Two upright side plates per bracket stiffen the corner between a horizontal foot plate and a 15 mm plate that slopes at 45 degrees and carries a robot arm. Measured on the foot's top from the point below the middle of the arm's base, the sloping plate's underside is 96 mm high there and comes down to the foot 96 mm ahead; the foot extends 182 mm behind. The pair shares a tipping moment of about 600 N m, all joints are welded, a lead must still pass down between the two, and 200 are needed a year.

A side plate that fills the wedge carries the moment in its own plane, where a plate is stiffest. It is laser-cut from 10 mm S235, which welds to the thicker plates without preparation.

Its base runs from 105 mm behind the datum to 93 mm ahead. From there one edge follows the sloping plate's underside at 45 degrees, up to a point 26 mm behind the datum and 122 mm high. So it supports the slope past the middle of the arm's base, where the load comes in. The back edge then runs straight down to the heel.

The wedge's tip is cut off 3 mm high, because a feather edge would burn away in the weld.

Each cheek takes 300 N m. At the foot that is 300,000 / (10 × 198² / 6) = 4.6 MPa, so the welds and not the plate decide its thickness. The outline is symmetrical through its thickness, so one cut part serves left and right.

CAD program (CadQuery, mm):

```python
"""Bracket cheek, drawn lying on its side: the origin is the datum on the foot's top, x points ahead and y up."""

import math
import cadquery as cq

BASE_RISE = 117
LEAN = 45
BRACKET_T = 15
CHEEK_T = 10
CHEEK_APEX, CHEEK_HEEL, CHEEK_TOE = -26, -105, 3


def cheek_outline():
    lean = math.radians(LEAN)
    under = BASE_RISE - BRACKET_T / math.cos(lean)
    toe = (under - CHEEK_TOE) / math.tan(lean)
    return [(CHEEK_HEEL, 0), (toe, 0), (toe, CHEEK_TOE), (CHEEK_APEX, under - CHEEK_APEX * math.tan(lean))]


cheek = cq.Workplane("XY").polyline(cheek_outline()).close().extrude(CHEEK_T)

result = cheek
```
